In a scissor lift, a cross tube joins the two outer arms and takes the thrust of the cylinders. A reinforcement is wanted where each tube end meets an arm's 6 mm side plate.
- Origin at the arm's centre pivot, x along the arm. The tube is 100 x 100 x 8 mm, centred at (-700, -45).
- The arm's lower edge is at y = -100. Its upper edge slopes at 25° through (-837, -14) and (-592, 100). A 5 mm rim backs both edges.
- The roller axle's boss, of 70 mm diameter, is at (-818, -55).
- Each tube end brings 55 kN, mostly along the arm, and up to 8.7 kNm that tries to bend the side plate out of its plane.
- Everything is welded; 300 a year.

The end moment is the problem, not the thrust. It reaches the arm as a push and a pull at two tube walls 92 mm apart: 8.7 kNm / 0.092 m = 95 kN each, square to a 6 mm plate.

A 12 mm plate between tube and arm stiffens that spot. Even if the two layers only bend side by side, their strength grows with thickness squared: (12² + 6²) / 6² makes five times the bare plate.

The doubler also has to hand the force to something stiff. It therefore runs from the arm's lower edge to within 5 mm of the upper one and follows the taper, so that it ends at the rims. It runs from x = -770 to -625: at least 20 mm past the tube on both sides for the weld, and 13 mm short of the boss.

It is laser-cut from S355, with 5 mm corner radii.

CAD program (FreeCAD, mm):

```python
"""Foot doubler. Follows the arm's taper, from the lower edge to 5 mm short of the upper one."""

import math
import FreeCAD as App
import Part
from FreeCAD import Vector

ARM_PINS = 1640
ARM_DEPTH = 200
ARM_NOSE = 45
ARM_TAPER = 25
ARM_STRIP_T = 5
FOOT_DOUBLER_U = (-770, -625)
FOOT_DOUBLER_T = 12
PIN_V = ARM_DEPTH / 2 - ARM_NOSE
PIN_U = math.sqrt(ARM_PINS**2 / 4 - PIN_V**2)


def arm_edge(inset):
    """Half of an arm's outline, moved in by inset: a long edge from nose to knee, then the taper to the other nose."""
    r, taper = ARM_NOSE - inset, math.radians(ARM_TAPER)
    nose = Vector(-PIN_U - r * math.sin(taper), -PIN_V + r * math.cos(taper), 0)
    top = ARM_DEPTH / 2 - inset
    return Vector(PIN_U, top, 0), Vector(nose.x + (top - nose.y) / math.tan(taper), top, 0), nose, Vector(-PIN_U - r, -PIN_V, 0), Vector(-PIN_U, -top, 0)


nose = arm_edge(ARM_STRIP_T)[2]
z = -FOOT_DOUBLER_T / 2
bottom = [Vector(u, -ARM_DEPTH / 2, z) for u in FOOT_DOUBLER_U]
top = [Vector(u, nose.y + (u - nose.x) * math.tan(math.radians(ARM_TAPER)), z) for u in FOOT_DOUBLER_U]
corners = bottom + top[::-1]
doubler = Part.Face(Part.makePolygon(corners + corners[:1])).extrude(Vector(0, 0, FOOT_DOUBLER_T))
upright = [e for e in doubler.Edges if abs(e.CenterOfMass.z) < 0.01 and e.BoundBox.ZLength > FOOT_DOUBLER_T / 2]

result = doubler.makeFillet(5, upright)
Part.show(result)
```
